A folding drone arm is made rigid by one hand-turned sleeve. Please design it for wet, gloved hands and for years of opening and closing without the arm working loose.

Measure x along the arm, outward from the hinge. On the body side stands a half-round tongue, ending at x 17 with an outside radius of 15.5 and widening toward the body at 6° to 16.2 at x 10. The arm's inner end carries an M30 x 2 thread from x 21 to 35. Beyond it runs a 24 mm tube, on which the sleeve must be able to stay while the arm is folded.

Closed, the sleeve ties the tongue to the arm. The rotor lifts 40 N at 314 mm, so 12.6 N m tries to bend the joint. Yearly need: 80,000.

The sleeve has to wedge, not just cover. Its bore therefore matches the tongue's 6° cone, and the thread pulls it toward the body. The inner thread runs to x 39, 4 mm past the arm's. Those two spare turns close the cone by 2 x 4 x tan 6° = 0.8 mm of diameter, which takes up wear.

I mould it in 30 % glass-filled nylon: stiff, light and free of rust. The mould has a plain core, and the thread is chased on a lathe afterwards. That avoids an unscrewing mould and keeps the thread true.

A collar about 4 mm thick stiffens the mouth, where the arm tries to spread it, and the outside narrows from 41 to 29 mm. Fourteen flutes give wet gloves a grip.

The sleeve starts at x 9, so 9 mm of travel clears the tongue. The outer end's 24.6 mm bore slides on the tube.

CAD program (build123d, mm):

```python
"""Lock sleeve. Cored, it is the moulding before its thread is cut."""

from math import atan2, copysign, cos, radians, tan
from build123d import *

TONGUE_X = 17
TONGUE_R = 15.5
TONGUE_TAPER = 6
THREAD_D = 30
THREAD_PITCH = 2
SLEEVE_X = (9, 47)
SLEEVE_THREAD = (21, 39)
SLEEVE_FLUTES = 14
TUBE_D = 24
PLANES = {"z": (Plane.XY, 1), "x": (Plane.YZ, 1), "y": (Plane.XZ, -1)}


def slope(angle):
    return tan(radians(angle))


def rect(u0, u1, v0, v1, radius=0):
    return [(u0, v0, radius), (u1, v0, radius), (u1, v1, radius), (u0, v1, radius)]


def contour(corners, level=0, inset=0, axis="z"):
    """A closed sketch through corners (u, v, radius), square to the axis at that level, drawn in by inset."""
    plane, sign = PLANES[axis]
    if sum(a[0] * b[1] - a[1] * b[0] for a, b in zip(corners, [*corners[1:], corners[0]])) < 0:
        corners = corners[::-1]
    points, bends = [Vector(c[0], c[1], sign * level) for c in corners], []
    for k, point in enumerate(points):
        a, b = (point - points[k - 1]).normalized(), (points[(k + 1) % len(points)] - point).normalized()
        turn = atan2(a.cross(b).Z, a.dot(b))
        point += Vector(0, 0, 1).cross(a + b) * (inset / (1 + a.dot(b)))
        if len(corners[k]) > 2 and corners[k][2]:
            radius = max(corners[k][2] - inset * copysign(1, turn), 0.3)
            run = radius * tan(abs(turn) / 2)
            bends.append([point - a * run, point + (b - a).normalized() * radius * (1 / cos(turn / 2) - 1), point + b * run])
        else:
            bends.append([point])
    edges = []
    for bend, following in zip(bends, [*bends[1:], bends[0]]):
        edges += [Edge.make_three_point_arc(*bend)] if len(bend) == 3 else []
        edges.append(Edge.make_line(bend[-1], following[0]))
    return Wire(edges).moved(plane.location)


def blend(*sections, axis="z"):
    """A ruled loft through sections (corners, level) or (corners, level, inset)."""
    return Solid.make_loft([contour(*section, axis=axis) for section in sections], ruled=True)


def stack(corners, *levels, axis="z"):
    """One outline lofted through levels (place, inset): draft, bevels and rounded edges."""
    return blend(*[(corners, *level) for level in levels], axis=axis)


def pad(corners, start, end, draft=0, axis="z"):
    """An extrusion from start to end that narrows by its draft."""
    if draft:
        return stack(corners, (start, 0), (end, abs(end - start) * slope(draft)), axis=axis)
    plane, sign = PLANES[axis]
    return Solid.extrude(Face(contour(corners, start, axis=axis)), plane.z_dir * sign * (end - start))


def turned(profile, u=0, v=0, axis="z"):
    """A profile (radius, place along the axis, corner radius) revolved about the axis through u, v."""
    plane, sign = PLANES[axis]
    face = Face(contour([(p[0], sign * p[1], *p[2:]) for p in profile], axis="y"))
    return Solid.revolve(face, 360, Axis.Z).moved(plane.location * Pos(u, v))


def cut(*solids):
    add(list(solids), mode=Mode.SUBTRACT)


def tongue_radius(x):
    return TONGUE_R + (TONGUE_X - x) * slope(TONGUE_TAPER)


cored = False

(start, end), (first, last) = SLEEVE_X, SLEEVE_THREAD
core, crest = (THREAD_D - THREAD_PITCH) / 2, THREAD_D / 2
bore = [(core + 0.05, first + 0.1)] if cored else [(crest, last)]
with BuildPart() as part:
    add(turned([(tongue_radius(start) + 0.6, start), (20.5, start), (20.4, start + 2), (18.8, start + 3), (18.3, end - 7, 4), (14.5, end), (TUBE_D / 2 + 0.3, end),
                (TUBE_D / 2 + 0.3, end - 2.5), (core - 0.2, end - 6), (core - 0.12, last + 0.1), *bore, (crest, first),
                (tongue_radius(first - 1) + 0.02, first - 1), (tongue_radius(start + 1) + 0.02, start + 1)], axis="x"))
    with Locations(*[Rot(360 * k / SLEEVE_FLUTES, 0, 0) for k in range(SLEEVE_FLUTES)]):
        cut(pad(rect(-1.3, 1.3, 17.7, 23, 0.6), start + 5, end, -0.8, "x"))

result = part.part
```
